An inspection robot squeezes gel from a soft bottle for its probe. The part sits on a servo and does the pressing. Zero is the middle of the servo's output face; its axis is level.

- Output face: 26 mm across, 2.5 mm proud of the servo's case, eight M2.5 threads on a 22 mm circle, 5.5 mm deep.
- Bottle: lies flat, 33 mm thick, its top 29 mm below the axis. It begins 20.5 mm out from the output face and is 84 mm wide.
- Stroke: 50 degrees. Clear of the bottle at the start, about 20 mm into it at the end, and gentle on its skin.
- Push back from the bottle: 60 N. The servo is rated 3 N m.
- Splashes of glycerine. Five wanted a year.

The pressing face has to wipe over a soft skin without an edge, so it is part of an ellipse, 90 x 70 mm, set off the axis. At the start its lowest point is 28 mm below the axis, 1 mm clear of the bottle; after 50 degrees it is 50 mm below, a dent of 21 mm. The push then acts about 31 mm to the side: 60 N x 0.031 m = 1.9 N m. Rubbing at a friction of 0.3 adds 0.9 N m, which just fits the servo's 3.

Such a hollow, curved shape at five a year is best printed in resin. The shoe is a box with 2.5 mm walls, 66 mm deep, so it covers 45 mm of the bottle's width. Its far end thus comes down near the middle of the bottle, where a square corner would dig up to 21 mm into the skin. That outer corner is therefore rounded to 2.5 mm all along the pressing face; the walls behind it stay 2.5 mm thick. A 4 mm web and a sloping arm tie it to a 36 mm hub, and a narrow rim braces the open side.

Four M2.5 screws sit at the bottom of deep holes in the hub, on 4 mm of resin. Two holes in the shoe's end wall let the key reach those behind it.

The part in build123d (millimetres):

```python
"""Couplant cam. Its hub lies on the horn at y = 0. The shoe below the arm is a box that wipes over the bottle; a narrow rim braces it."""

import math
from build123d import *

HORN_PCD = 22
CAM_SEMI = (45, 35)
CAM_CENTRE = (-25, 9)
CAM_SLANT = -25
CAM_WALL = 2.5
CAM_DEEP, CAM_RIM, CAM_HUB_R, CAM_HUB_L, CAM_WEB, CAM_ARM_ANGLE = 66, 6, 18, 20, 4, 146
CLEAR = {2.5: 2.9, 3: 3.4, 4: 4.5, 5: 5.5}
SINK = {2.5: 5, 3: 6, 4: 8, 5: 9}
X = Vector(1, 0, 0)
Y = Vector(0, 1, 0)
UP, DOWN = (Align.CENTER, Align.CENTER, Align.MIN), (Align.CENTER, Align.CENTER, Align.MAX)


def facing(point, way, across=None):
    """A place at point whose z axis looks along way."""
    return Location(Plane(origin=point, z_dir=way, x_dir=across or (Y if abs(Vector(way).normalized().X) > 0.9 else X)))


def circle_of(diameter, count, start=0):
    return [(diameter / 2 * math.cos(a), diameter / 2 * math.sin(a)) for a in (math.radians(start + 360 * k / count) for k in range(count))]


def boss(points, way, d, height):
    with Locations(*[facing(p, way) for p in points]):
        Cylinder(d / 2, height, align=UP)


def holes(points, way, d, depth):
    """Holes into a face that looks along way."""
    with Locations(*[facing(p, way) for p in points]):
        Cylinder(d / 2, depth, align=DOWN, mode=Mode.SUBTRACT)


def counterbored(points, way, d, through, sink):
    holes(points, way, CLEAR[d], through)
    holes(points, way, SINK[d], sink)


HORN_HOLES = circle_of(HORN_PCD, 8)

with BuildPart() as cam:
    with BuildSketch(Plane.XZ):
        with Locations(CAM_CENTRE):
            Ellipse(*CAM_SEMI, rotation=CAM_SLANT)
            Ellipse(*[r - CAM_WALL for r in CAM_SEMI], rotation=CAM_SLANT, mode=Mode.SUBTRACT)
    extrude(amount=-CAM_DEEP)
    with BuildSketch(Plane.XZ.offset(CAM_WALL - CAM_DEEP)):  # the shoe's end wall
        with Locations(CAM_CENTRE):
            Ellipse(*[r - CAM_WALL / 2 for r in CAM_SEMI], rotation=CAM_SLANT)
    extrude(amount=-CAM_WALL)
    fillet(cam.edges().group_by(Axis.Y)[-1], CAM_WALL)  # this end presses into the middle of the bottle
    with BuildSketch(Plane.XZ):  # its web on the hub's side
        with Locations(CAM_CENTRE):
            Ellipse(*[r - CAM_WALL / 2 for r in CAM_SEMI], rotation=CAM_SLANT)
        Rectangle(200, 100, rotation=CAM_ARM_ANGLE - 180, align=(Align.CENTER, Align.MIN), mode=Mode.SUBTRACT)
    extrude(amount=-CAM_WEB)
    with BuildSketch(Plane.XZ.offset(-CAM_RIM)):
        Rectangle(200, 100, rotation=CAM_ARM_ANGLE - 180, align=(Align.CENTER, Align.MIN))
    extrude(amount=-CAM_DEEP, mode=Mode.SUBTRACT)
    with BuildSketch(Plane.XZ):
        Rectangle(200, CAM_WALL, rotation=CAM_ARM_ANGLE - 180, align=(Align.CENTER, Align.MAX))
        with Locations(CAM_CENTRE):
            Ellipse(*[r - CAM_WALL / 2 for r in CAM_SEMI], rotation=CAM_SLANT, mode=Mode.INTERSECT)
        Circle(CAM_HUB_R - 3, mode=Mode.SUBTRACT)
    extrude(amount=CAM_WALL - CAM_DEEP)  # up to the end wall, clear of its rounded edge
    boss([(0, 0, 0)], Y, 2 * CAM_HUB_R, CAM_HUB_L)
    counterbored([(x, CAM_HUB_L, z) for x, z in HORN_HOLES[::2]], Y, 2.5, CAM_HUB_L, CAM_HUB_L - CAM_WEB)
    holes([(x, CAM_DEEP, z) for x, z in HORN_HOLES[4::2]], Y, SINK[3], CAM_WALL)  # for the key

result = cam.part
```
